A motor inside a robot's wrist gets its 6 mm cable along the bend axis. The wrist swings ±130°, and the cable must be gripped so that its plug never feels the twist. Your part holds the grip and turns with the wrist.

Distances run outward along the bend axis from the wrist's centre. The motor's face is at 20 mm, and its socket, 12 by 14 mm with 2 mm corners, stands out to 26. The wrist has a 42 mm bore with its floor at 22.5, open 39 mm inside that. A tapped M4 hole in the wrist's wall points into the bore at 25 mm. A bearing fills the bore from 29 mm out.

From 29 to 53 mm stands a fixed sleeve with a 24 mm hole. The plug has the socket's outline and is fitted last, from outside. The rubber grip is 10 mm long and made for an 18 mm mouth. 300 a year.

It has to reach from the wrist's bore out through the fixed sleeve without touching it, which makes it a flanged tube. Loads are only a cable's pull, so I turn it from 6061-T6.

The flange is 41.9 mm across and 5 mm thick, from 22.5 to 27.5 mm. It centres in the wrist's bore and stays 1.5 mm clear of the bearing. The M4 screw from the wall meets the middle of its rim and makes it turn with the wrist.

The tube is 23 mm outside, 0.5 mm clear of the sleeve all round, and ends at 51 mm, inside the sleeve's mouth.

The bore is 18 mm. Plug and socket measure 16.8 mm over their rounded corners, so the plug passes through and the bore surrounds the socket. The same diameter takes the rubber grip, and a 1 mm chamfer at the mouth helps it in.

CAD program (build123d, mm):

```python
"""Lead carrier."""

from build123d import *

PLAY = 0.04  # gap all round between the flange and the wrist's bore
LEAD = 0.5  # lead-in chamfer
BEARING_30 = (30, 42, 7)
LEAD_CARRIER = (23, 18, 51)
LEAD_CARRIER_FLANGE = (22.5, 5)


def machine(*features):
    """Cuts these features from the part that is being built."""
    for feature in features:
        add(feature.cutters(), mode=Mode.SUBTRACT, clean=False)


def chamfered(*points):
    """A half section whose corners (radius, z, size) are broken by that size."""
    profile = []
    for before, (r, z, *size), after in zip(points[-1:] + points[:-1], points, points[1:] + points[:1]):
        steps = [(Vector(other[:2]) - Vector(r, z)).normalized() * size[0] for other in (before, after)] if size else [Vector()]
        profile += [(round(r + step.X, 3), round(z + step.Y, 3)) for step in steps]
    return profile


def turn(profile, mode=Mode.ADD, on=Plane.XY):
    """Revolves a half section (radius, z) about the z of that plane, in the part that is being built."""
    revolve(on * Face(Wire.make_polygon([(r, 0, z) for r, z in profile])), Axis(on.origin, on.z_dir), mode=mode)


def turned(profile, *features):
    with BuildPart() as piece:
        turn(profile)
        machine(*features)
    return piece.part


def lead_carrier_profile():
    (d, bore, end), (start, thickness), flange = LEAD_CARRIER, LEAD_CARRIER_FLANGE, (BEARING_30[1] - 2 * PLAY) / 2
    return chamfered((bore / 2, start, 0.3), (flange, start, 0.3), (flange, start + thickness, 0.3), (d / 2, start + thickness), (d / 2, end, LEAD), (bore / 2, end, 1))


result = turned(lead_carrier_profile())
```
